Two equal plates, 7 mm apart, make one swing arm for an overhung road wheel on a small robot. Design the plate. All positions are from the pivot axis, x rearward, z up.

At the pivot sits a flanged ball bearing, 10 mm outside and 3 mm wide, with an 11.2 x 0.6 mm flange. It goes in from the left face on some plates and from the right on others. The wheel's axle is at x −11.7, z −15.0: an M4 screw, with a hexagon shank of 7.9 mm across flats bearing on the plate. At x 3.1, z 17.7 an M3 screw holds a 6 mm stop spacer and a 5.5 mm hexagon post. The axle runs 24.5 mm above the floor, and 15 mm must stay clear.

Worst case, the axle pushes up with 220 N, as much as 16 mm ahead of the pivot. We need 8,000 a year.

At 8,000 a year of one flat shape, a progressive die pays. I stamp the plate from 2.28 mm aluminium 5052-H32, then ream the bearing seat, because a pierced hole is not round enough for a bearing. Anodising follows, with the seat masked.

The seat is 9.99 mm for a light press. Both its edges are chamfered to 10.6 mm, so the bearing enters from either face and one part serves every position. The flange still bears outside the chamfer.

The eye has 9.5 mm radius, which leaves 4.5 mm of metal round the bearing. The axle end has 7 mm radius: it covers the hexagon's corners and stays 17.5 mm above the floor. The tail is 10 mm wide.

The tail's root is the weakest section. If it takes the whole moment, 220 × 16 / 18 = 196 N acts 9.9 mm away, giving about 51 MPa. The alloy yields near 190 MPa. Fillets of 4 mm ease the step into the eye.

CAD program (OpenSCAD, mm):

```openscad
// One plate of the suspension arm, drawn flat from the pivot axis: x is rearward, y is up (the brief's z), z runs through the thickness.

$fn = 96;
eps = 0.01;

PLATE = 2.28;
// where the screw also locates
M3_CLOSE = 3.2;
M4_CLOSE = 4.2;
BEARING_D = 10;
// undersize reamer and lead-in
BEARING_SEAT = BEARING_D - 0.01;
SEAT_MOUTH = BEARING_D + 0.6;
ARM_L = 19;
ARM_ANGLE = 232;
ARM_R = 7;
EYE_R = 9.5;
TAIL_L = 18;
TAIL_ANGLE = 80;
TAIL_R = 5;
TAIL_FILLET = 4;

function polar(r, angle) = [r * cos(angle), r * sin(angle)];

ARM_AXLE = polar(ARM_L, ARM_ANGLE);
ARM_TAIL = polar(TAIL_L, TAIL_ANGLE);

module arm_outline() {
    // rounds the inner corners where the tail meets the eye
    offset(r = -TAIL_FILLET) offset(delta = TAIL_FILLET) {
        hull() {
            circle(EYE_R);
            translate(ARM_AXLE) circle(ARM_R);
        }
        rotate(TAIL_ANGLE) hull() {
            circle(TAIL_R);
            translate([TAIL_L, 0]) circle(TAIL_R);
        }
    }
}

module hole(d) {
    translate([0, 0, -eps]) cylinder(d = d, h = PLATE + 2 * eps);
}

// the bearing goes in from either side
module bearing_seat() {
    lead_in = (SEAT_MOUTH - BEARING_SEAT) / 2;
    rotate_extrude()
        polygon([
            [0, -eps],
            [SEAT_MOUTH / 2 + eps, -eps],
            [BEARING_SEAT / 2, lead_in],
            [BEARING_SEAT / 2, PLATE - lead_in],
            [SEAT_MOUTH / 2 + eps, PLATE + eps],
            [0, PLATE + eps]
        ]);
}

module arm() {
    difference() {
        linear_extrude(PLATE) arm_outline();
        bearing_seat();
        translate(ARM_AXLE) hole(M4_CLOSE);
        translate(ARM_TAIL) hole(M3_CLOSE);
    }
}

arm();
```
